Slack slings must not slip out of a hoist's forged hook, so this part closes its mouth and swings inward when a 16 mm link is pushed in; the load itself never rests on it. It turns on a 3 mm rivet with 18.2 mm between its heads, the datum, through a lug 4 mm wide and 3.6 mm in radius; on each side of the lug sits a coil spring 6.4 mm across that reaches 7.5 mm from the middle, and together they press it shut with 3.5 N at 20 mm from the rivet. The hook's tip begins 23.5 mm below the rivet and is up to 9 mm thick where the part meets its inner side; 200 a year.

The part has to straddle the lug with both springs and bear on the tip from inside, so it is a small channel with its back towards the tip.

The springs set the width: they reach 7.5 mm from the middle, and 16 mm between the cheeks leaves 0.5 mm on each side. Outside, the channel measures 17.8 mm, so it turns freely between the rivet's heads. The back's inner face lies 3.9 mm from the rivet's axis and clears the lug by 0.3 mm.

At 28 mm long it laps the tip by at least 4.5 mm, and its back is wider than the tip, so it cannot slip past. The cheeks are 8 mm deep at the rivet and taper to about 3 mm at the free end, where less metal leaves more room for the link.

It carries only its springs' force and the push of a slack sling. Even 50 N on its middle, 350 N mm on a section modulus of 15 mm³, bend the channel with only about 23 MPa, where stainless steel bears some 200, so 0.91 mm sheet is enough. It is cut flat and formed over a mandrel, and the rivet's hole is then drilled through both cheeks at once, so they line up.

The part in build123d (millimetres):

```python
"""Latch. A channel that hangs down -z from its pin, which lies along x; its back is at -y."""

from build123d import *

THIN = 0.91
BEND_R = 1.25  # inside radius, in thicknesses
CUT = Mode.SUBTRACT
X, Y, Z = Vector(1, 0, 0), Vector(0, 1, 0), Vector(0, 0, 1)


def on(point, axis, across=None):
    """The place at point whose z runs along axis."""
    return Plane(point, x_dir=across, z_dir=axis).location


def along_x(x, y=0, z=0):
    """The place at a point whose z runs along x; its own x and y run along y and z."""
    return on((x, y, z), X, Y)


def rod(d, start, end, *places, mode=Mode.ADD):
    """A round from start to end along the z of each place."""
    with Locations(*(places or [(0, 0)])):
        with Locations((0, 0, (start + end) / 2)):
            Cylinder(d / 2, abs(end - start), mode=mode)


def bore(d, start, end, *places):
    rod(d, start, end, *places, mode=CUT)


def inset(points, by, closed=True):
    """An outline moved to its left: by one distance, or by one for each side."""
    points = [Vector(*p) for p in points]
    ends = list(zip(points, points[1:] + points[:1] * closed))
    by = by if isinstance(by, (list, tuple)) else [by] * len(ends)
    sides = [(a + Z.cross(b - a).normalized() * d, b - a) for (a, b), d in zip(ends, by)]
    pairs = zip(sides[-1:] + sides, sides) if closed else zip(sides, sides[1:])
    corners = [p + u * ((q - p).cross(v).Z / u.cross(v).Z) for (p, u), (q, v) in pairs]
    if not closed:
        corners = [sides[0][0], *corners, sides[-1][0] + sides[-1][1]]
    return [(p.X, p.Y) for p in corners]


def outline(points, radii=0):
    """A flat face through corners, rounded by one radius or by one for each."""
    with BuildSketch() as flat:
        Polygon(*points, align=None)
        for point, r in zip(points, radii if isinstance(radii, (list, tuple)) else [radii] * len(points)):
            if r:
                fillet(flat.vertices().sort_by_distance((*point, 0))[0], r)
    return flat.sketch


def folded(points, t):
    """The section of a bent sheet whose outside runs through points, turning left."""
    bends = len(points) - 2
    return outline([*points, *inset(points, t, False)[::-1]], [0, *[BEND_R * t + t] * bends, 0, 0, *[BEND_R * t] * bends, 0])


LATCH_W = 16
LATCH_L = 28
LATCH_OUT = 4.8
LATCH_HOLE = 3.2

w = LATCH_W / 2 + THIN
root = BEND_R * THIN + THIN - LATCH_OUT
with BuildPart() as latch:
    extrude(Pos(0, 0, 3.2) * folded([(-w, 3.2), (-w, -LATCH_OUT), (w, -LATCH_OUT), (w, 3.2)], THIN), LATCH_L + 3.2, dir=-Z)
    extrude(Plane.YZ * outline([(-2 * LATCH_OUT, -LATCH_L), (root + 1, -LATCH_L), (3.2, -2), (3.2, 3.2), (-2 * LATCH_OUT, 3.2)], [0, 0, 3, 3, 0]), 2 * w, both=True, mode=Mode.INTERSECT)
    bore(LATCH_HOLE, -2 * w, 2 * w, along_x(0))

result = latch.part
```
